- Protects a robot's instrument panel and lets the crew read it with the door shut.
- Datum: middle of the door, on the outer face of the side panel.
- Doorway: 630 × 224 mm. The deck's edge hangs 135 mm above the datum.
- A display and three buttons lie behind it, between x −200 and +140; they must be seen through a glass pane of 436 × 216 × 4 mm.
- Two hinges with their axis at x −350, at y ±76. Each leaf lies 16 mm off the panel and has M5 holes at 28 and 52 mm from the axis.
- Latch with a 16 mm stud at x +299.
- A foam seal, 20 mm thick, goes between door and panel.
- Swings 120°. Hose water, soot and gloved hands.
- 30 a year.

The door must hold a seal and a pane without twisting, so I make it a shallow pan: 1.5 mm DC01, cut by laser, with all four edges folded back. It measures 684 × 266 mm and laps the doorway by 27 and 21 mm.

The front stands 16 mm off the panel, level with the hinge leaves. The rims stop 2 mm short of the panel, so the door closes on its foam, pressed in by 5.5 mm, and not on steel. Notches at the corners keep the folds from meeting.

The window is 412 × 192 mm, which leaves 12 mm all round to glue the pane behind. It sits 46 mm toward the hinges; that covers display and buttons and leaves solid sheet for the latch. The hinge holes are 5.5 mm and the latch hole 16.4 mm.

CAD program (CadQuery, mm):

```python
"""Door."""

import cadquery as cq

SIDES = (-1, 1)  # lower, upper hinge
CLEAR = {3: 3.4, 4: 4.5, 5: 5.5, 6: 6.6, 8: 9, 10: 11, 12: 13.5, 16: 18, 20: 22}  # ISO 273 clearance holes, medium series; M16 is 0.5 wider
DOOR_W = 684
DOOR_H = 266
DOOR_DEPTH = 16
DOOR_T = 1.5
WINDOW_X = -46
WINDOW_W = 412
WINDOW_H = 192
HINGE_X = -350
HINGE_Y = 76
HINGE_LEAF_SCREWS = [(28, 0), (52, 0)]
LATCH_X = 299
LATCH_STUD = 16


def folded(plane, w, reach, t, r):
    """A sheet folded down at -w and w, reaching both ways from the plane; r is the inside radius."""
    top, bend = DOOR_DEPTH, r + t
    return (
        cq.Workplane(plane)
        .moveTo(w, 2)
        .lineTo(w, top - bend)
        .tangentArcPoint((w - bend, top), relative=False)
        .lineTo(bend - w, top)
        .tangentArcPoint((-w, top - bend), relative=False)
        .lineTo(-w, 2)
        .lineTo(t - w, 2)
        .lineTo(t - w, top - bend)
        .tangentArcPoint((bend - w, top - t), relative=False)
        .lineTo(w - bend, top - t)
        .tangentArcPoint((w - t, top - bend), relative=False)
        .lineTo(w - t, 2)
        .close()
        .extrude(reach, both=True)
    )


x, y, relief = DOOR_W / 2, DOOR_H / 2, 2 * DOOR_T + 1
window = (
    cq.Workplane("XY", origin=(WINDOW_X, 0, 0))
    .box(WINDOW_W, WINDOW_H, 2 * DOOR_DEPTH)
    .edges("|Z")
    .fillet(4)
    .translate((0, 0, DOOR_DEPTH))
)
door = (
    folded("XZ", x, y - relief, DOOR_T, DOOR_T)
    .union(folded("YZ", y, x - relief, DOOR_T, DOOR_T))
    .cut(window)
    .copyWorkplane(cq.Workplane("XY", origin=(0, 0, DOOR_DEPTH)))
    .pushPoints([(HINGE_X + dx, s * HINGE_Y + dy) for s in SIDES for dx, dy in HINGE_LEAF_SCREWS])
    .hole(CLEAR[5])
    .pushPoints([(LATCH_X, 0)])
    .hole(LATCH_STUD + 0.4)
)

result = door
```
